Background: the front of a power strip is a row of modules in an aluminium channel. One 40 mm length, next to the bracket at the cable's end, has no electrical function but hides the earth stud and shows the rating label.

Sizes are from the front plane and the centre line.

- The channel's lips are 1 mm thick, with inner edges at 19.9 mm. A bead 0.5 mm wide on each edge reaches 1.85 mm deep.
- Behind each lip a groove runs out to 21.6 mm. Its rear face is 3.35 mm deep.
- The piece slides in last, from the end, and must keep the channel's walls from spreading.
- Label: 35 mm square, 0.2 mm thick, protected at its edges.
- Free depth behind: 17 mm, but 8.5 mm within 6 mm of the bracket.
- Flame-retardant; 10,000 a year.

The piece is a 2 mm plate of PC-ABS V0, 40 mm long and 39.5 mm wide, made in a straight-pull mould.

A tongue along each long edge enters the groove and turns forward behind the bead. With 0.15 mm of play it slides freely, yet a wall that spreads pulls the bead against the hook. So the blank ties the channel together as well as closing it.

Two cross ribs, 1.2 mm thick and 10 mm apart, join the tongues and stiffen the plate. They end 8 mm behind the front and stand near the middle, clear of the shallow zone by the bracket.

The label lies in a recess 36 mm square and 0.3 mm deep, so its edges sit below the surface; 1.7 mm of plate remains under it. A 0.3 mm chamfer on both ends turns the joints into even seams.

The part in CadQuery (millimetres):

```python
"""Name blank."""

import cadquery as cq

DRAFT = 0.5
PLAY = 0.15
LIP_Y, LIP_T = 19.9, 1
BEAD = 0.5
GROOVE_Y = 21.6
PLATE, SEAM = 2, 0.3
FACE_Y, TONGUE_Y, TONGUE_HOOK_Y, RAIL_Y = LIP_Y - PLAY, GROOVE_Y - PLAY, LIP_Y + BEAD + PLAY, 18.3
TONGUE_FRONT, TONGUE_BACK = -LIP_T - PLAY, -3.2
BLANK_RIBS = 10
RIB_T = 1.2
RIBS_BACK = -8
NAME_L = 40
LABEL, LABEL_DEPTH = 36, 0.3


def mirrored(half):
    return [(-a, b) for a, b in reversed(half)] + half


def face_plate(length):
    """The face of a module, with a hooked tongue for each groove of the body."""
    profile = mirrored([(RAIL_Y, -PLATE), (RAIL_Y, TONGUE_BACK), (TONGUE_Y, TONGUE_BACK), (TONGUE_Y, TONGUE_FRONT),
                        (TONGUE_HOOK_Y, TONGUE_FRONT), (TONGUE_HOOK_Y, -PLATE), (FACE_Y, -PLATE), (FACE_Y, 0)])
    return (
        cq.Workplane("YZ")
        .polyline(profile).close()
        .extrude(length / 2, both=True)
        .faces(">Z").edges("|Y").chamfer(SEAM)
    )


def ribbed_plate(length, ribs):
    rib_pair = (
        cq.Workplane(cq.Plane((0, 0, -PLATE), (1, 0, 0), (0, 0, -1)))
        .pushPoints([(-ribs / 2, 0), (ribs / 2, 0)])
        .rect(RIB_T, 2 * (RAIL_Y + 0.5))
        .extrude(-PLATE - RIBS_BACK, taper=DRAFT)
    )
    return face_plate(length).union(rib_pair)


blank = ribbed_plate(NAME_L, BLANK_RIBS)
blank = blank.cut(cq.Workplane("XY").box(LABEL, LABEL, 2 * LABEL_DEPTH))  # seat of the label

result = blank
```
